- Holds the leaf's end of the stay that stops an outward-opening door or gate just past a right angle.
- It sits on the back of the leaf's top rail, a steel tube with walls of 2.5 mm. The shallowest of these rails is 30 mm high.
- The stay is 5 mm thick and lies level. Its upper face is 10 mm above that rail's lower edge.
- The stay's pivot is upright, 20 mm behind the rail's back. It is a shoulder screw from below, with a shoulder of 10 x 6 mm and 8 mm of M8 thread.
- The frame's head is 25 mm above the stay.
- Load: a hand's 250 N at the free edge of an open gate pulls the stay with 250 x 1106/167 = 1.7 kN, at 39° to the leaf's back.
- Outdoors, -45 to +40 °C; 360 a year.

The stay pulls on a pivot 20 mm clear of the leaf, so the lug is a short bracket loaded mainly in bending. A flat plate laid level does this without a fold: 30 x 35 x 8 mm in mild steel, cut by laser, tapped M8, welded to the rail and painted with the leaf.

Along the leaf the pull is 1.3 kN. Over 20 mm that makes 26 N m, or 22 N/mm² across the 30 mm root. The stay also pulls about 7 mm below the plate's middle, which bends it the thin way by as much again. Together that is about 50 N/mm², against a yield of 235.

The 8 mm thickness takes the screw's whole thread. On the 30 mm rail it still leaves more than 10 mm above and below for the weld seams. At least 11 mm of steel surrounds the thread on its free sides. Wind on an open leaf is still to be tested.

The part in CadQuery (millimetres):

```python
"""Stay lug. The origin lies on the pivot's axis, in the lug's lower face; Z points up, and the rail's back is at Y = -20."""

import cadquery as cq

CAM_T = 8
PIVOT_THREAD = 8
STAY_LUG_Y = 20
STAY_LUG_W = 30

result = (
    cq.Workplane("XY")
    .moveTo(0, (STAY_LUG_W / 2 - STAY_LUG_Y) / 2)
    .rect(STAY_LUG_W, STAY_LUG_Y + STAY_LUG_W / 2)
    .moveTo(0, 0)
    .circle(PIVOT_THREAD / 2)
    .extrude(CAM_T)
)
```
